Two parallel bars, 145 mm between centres, hold a control box and its steering grips out in front of a hanging glass lifter; 400 bars are needed a year. Each lies against the inside of a 10 mm carrier plate that has four 6.6 mm holes for M6 screws, one pair at 0 and one at 58 mm along the bar, each pair 8 mm above and below its centre line, and at 516 mm the bar meets the face of a steel upright, 30 mm wide, to which it is joined for good. The worst load on one bar is 540 N downward at 693 mm, where the operator leans on a grip, plus half of a 15 kg box centred at 590 mm.

The bar is a cantilever whose weakest section is at the second pair of screws. There the grip gives 540 N x 635 mm = 343 N m, and the box about 39 more.

Flat steel stood on edge suits this: S235, 15 mm thick and 35 mm high. Less the two screw holes, its section modulus is about 2,370 mm³, so it sees 160 MPa against a yield of 235. At 30 mm high it would see over 260.

The 15 mm thickness also takes M6 threads right through, so the screws need no nuts inside the boom. The bar is sawn to 530 mm, which leaves 14 mm behind the first pair of holes. The far end is a plain square cut, ready to weld to the upright. Four tapped holes are the only machining.

The model, in CadQuery:

```python
"""Boom bar. It runs along z, with y up; z = 0 is its sawn rear end, 14 mm behind the first pair of holes, from which the brief measures."""

import cadquery as cq

BOOM_T, BOOM_H, BOOM_Z, BOOM_START = 15, 35, 636, -138
BOOM_SCREWS = [(y, BOOM_Z + z) for y in (-152, -210) for z in (-8, 8)]
BOX_Y = -683
RAIL_T = 15
THREAD = 6  # M6, tapped right through at its major diameter

BOOM_L = BOOM_START - BOX_Y - RAIL_T
BOOM_HOLES = [(z - BOOM_Z, BOOM_START - y) for y, z in BOOM_SCREWS]

result = (
    cq.Workplane("XY")
    .box(BOOM_T, BOOM_H, BOOM_L, centered=(True, True, False))
    .copyWorkplane(cq.Workplane("YZ", origin=(BOOM_T / 2, 0, 0)))
    .pushPoints(BOOM_HOLES)
    .hole(THREAD)
)
```
